We need a door for the lower half of the control cabinet in our cleaning machine, with a fan that blows filtered air in. 20 a year.

The opening is 758 wide and 1016 high. Seen from outside, all sizes in mm are from its lower left corner.
- Hinges on the right: upright pins 13 from the opening's edge and 10 behind the skin, centred 208 and 956 up. Their blocks, 17 square with upright edges rounded 2, are welded to the door. It swings out 110°, past a post that is flush with the skin and has its edge rounded 4.5.
- Keeper on the left: its front is 20 behind the skin, and the shut door rests on it with its face flush.
- Quarter-turn latch: spindle 51 across and 552 up. Its body is 22 x 108 and reaches 93 below the spindle.
- Fan: centre 113 across and 813 up, neck 139.6, flange 160.

Latch and fan clip in; their catches sit 1.5 behind their flanges. The door is visible and gets wiped down.

The clip-in parts set the sheet: their catches grip 1.5 mm. So the door is 1.5 mm 304, laser-cut, folded to a pan and polished once the hinge blocks are welded in. The folds stiffen the thin face.

It measures 751 x 1010, which leaves a gap of 4 at the hinge edge and 3 at the others. The flanges are 20 deep, so they land on the keeper just as the face comes flush.

The hinge edge is tight. With the post 13 from the pin, a sharp corner would swing past at 14.1 and hit it. The fold's outside radius of 3 brings this down to 12.9. That leaves only 0.1, and at 110° the face clears the post's rounded edge by just 0.06. A welded post and a folded door a metre tall are not that straight, so the door could rub. The frame's designer is therefore asked to set the pins 14 from the opening's edge, with the hinges packed 1 off the post. The door is drawn to suit, 1 narrower at its hinge edge. Its corner then passes the post with 14 - 12.9 = 1.1 to spare, and at 110° the face clears the rounded edge by 1.0. On pins left at 13 the door would hang 1 nearer the post, and could rub again. The 17 mm block also fits here, touching both face and flange, because the pin is 8.5 from the inside of each.

The fan has a 140 hole and the latch an opening of 22.4 x 108.4. The door weighs about 10 kg, so each hinge takes 98 x 365.5 / 748 = 48 N sideways.

The part in CadQuery (millimetres):

```python
"""Lower cabinet door, seen from outside: x to the right, y up, z outward, from the middle of its opening, level with the skin.

The limits and places below are measured in the machine, where the opening's lower left corner is at (52, 102).
"""

import cadquery as cq


def span(size, middle=0):
    return (middle - size / 2, middle + size / 2)


def size_of(limits):
    return limits[1] - limits[0]


def middle(limits):
    return sum(limits) / 2


SKIRT_Z = 105
SKIN = 1.5
PAN = 20
DOOR_GAP = 3
HINGE_GAP = 4  # at the hinge edge, for pins 14 from the opening's edge: the door swings past the post with 1 to spare
POST = 50
CABINET_Y = 835
CONSOLE_T = 2
CABINET_BAY = (POST + CONSOLE_T, CABINET_Y - POST / 2)
DOOR_FOOT_Z = SKIRT_Z - DOOR_GAP
CABINET_SEAM_Z = 1118
LATCH_IN = 48
LATCH_L = 118
# opening, hinge side, height of the latch
ALONG, UP, HINGE_SIDE, LATCH_Z = CABINET_BAY, (DOOR_FOOT_Z, CABINET_SEAM_Z), 1, 654
VENT_AT = (165, 915)
VENT_HOLE = 140


def folded(size, length, depth, t):
    """Sheet bent into a channel along Y, its web on z = 0; the inside radius is one thickness."""
    outside = (
        cq.Workplane("XY", origin=(0, 0, -depth))
        .box(size, length, depth, centered=(True, True, False))
        .edges("|Y and >Z").fillet(2 * t)
    )
    inside = (
        cq.Workplane("XY", origin=(0, 0, -depth))
        .box(size - 2 * t, length, depth - t, centered=(True, True, False))
        .edges("|Y and >Z").fillet(t)
    )
    return outside.cut(inside)


def pan(width, height, depth=PAN, sheet=SKIN):
    """A skin panel: face on z = 0, four flanges folded back, corners relieved."""
    sides = folded(width, height - 4 * sheet, depth, sheet)
    ends = folded(height, width - 4 * sheet, depth, sheet).rotate((0, 0, 0), (0, 0, 1), 90)
    return sides.union(ends)


def on_door(y, z):
    """A place on the wall, from the middle of the opening."""
    return (y - middle(ALONG), z - middle(UP))


def latch_cutout(x, y):
    low, high = y - LATCH_L + 24.8, y + 15.2
    return (
        cq.Workplane("XY")
        .center(x, middle((low, high)))
        .rect(size_of(span(22.4, x)), high - low)
        .extrude(-SKIN)
        .edges("|Z").fillet(3)
    )


width = size_of(ALONG) - DOOR_GAP - HINGE_GAP
leaf = pan(width, size_of(UP) - 2 * DOOR_GAP).translate((HINGE_SIDE * (DOOR_GAP - HINGE_GAP) / 2, 0, 0))
leaf = leaf.cut(latch_cutout(-HINGE_SIDE * (size_of(ALONG) / 2 - DOOR_GAP - LATCH_IN), LATCH_Z - middle(UP)))

vent = cq.Workplane("XY").center(*on_door(*VENT_AT)).circle(VENT_HOLE / 2).extrude(-SKIN)
result = leaf.cut(vent)
```
